One pin per instrument, 1,500 a year: it is the pivot on which the lid latch of a bench thermal cycler swings.

The pin spans two upright webs of a steel carrier. They are 2 mm thick, their outer faces are 132 mm apart, and each has a 6.2 mm hole. From their middle, the latch takes up 20.5 mm to either side. It has 6.2 mm bores and swings 18 degrees. A torsion spring with a 6.7 mm bore sits round the pin in the middle 9 mm.

Through the latch, cap pressure loads the pin with up to 104 N across its axis, for hours.

At assembly the pin is pushed in from one side, through latch and spring. After that it must not work its way out; up to 0.5 mm of end play is acceptable. Water and 70% ethanol can run in through the opening round the latch.

Bending over a long span is the main load, and the holes call for a 6 mm pin. I checked it with all the force at the middle: 104 x 130 / 4 = 3,380 N mm, and 3,380 / 21.2 mm³ = 159 MPa. Cold-drawn 303 stainless bar yields at about 400 MPa. It also stands the water and ethanol.

The bright bar is used at its own diameter, so only the ends are turned. That leaves 0.2 mm of clearance in the bores.

Each end has a groove for a clip, 0.75 mm wide and 4 mm in diameter at its floor. The outer flanks are 133.7 mm apart, so clips 0.7 mm thick leave 0.3 mm of end play. Both grooves lie outside the webs, where the latch's load causes no bending, so the thin core does not weaken the pin.

At 138 mm overall, 2.15 mm remains beyond each groove. Chamfers of 0.4 mm lead it through the bores.

CAD program (OpenSCAD, mm):

```openscad
// Latch pin.

$fn = 96;

PIVOT_D = 6;
CARRIER_HALF = 66;
PIN_HALF = CARRIER_HALF + 3;
CLIP_D = 4;
CLIP_SLOT = 0.75;
CHAMFER = 0.4;


module ring(bore, outside, height) {
    linear_extrude(height)
        difference() {
            circle(d = outside);
            circle(d = bore);
        }
}


module pin() {
    difference() {
        rotate_extrude()
            polygon([
                [0, -PIN_HALF],
                [PIVOT_D / 2 - CHAMFER, -PIN_HALF],
                [PIVOT_D / 2, -PIN_HALF + CHAMFER],
                [PIVOT_D / 2, PIN_HALF - CHAMFER],
                [PIVOT_D / 2 - CHAMFER, PIN_HALF],
                [0, PIN_HALF]
            ]);
        for (s = [1, -1])
            translate([0, 0, s * (CARRIER_HALF + 0.1 + CLIP_SLOT / 2) - CLIP_SLOT / 2])
                ring(CLIP_D, 2 * PIVOT_D, CLIP_SLOT);
    }
}

pin();
```
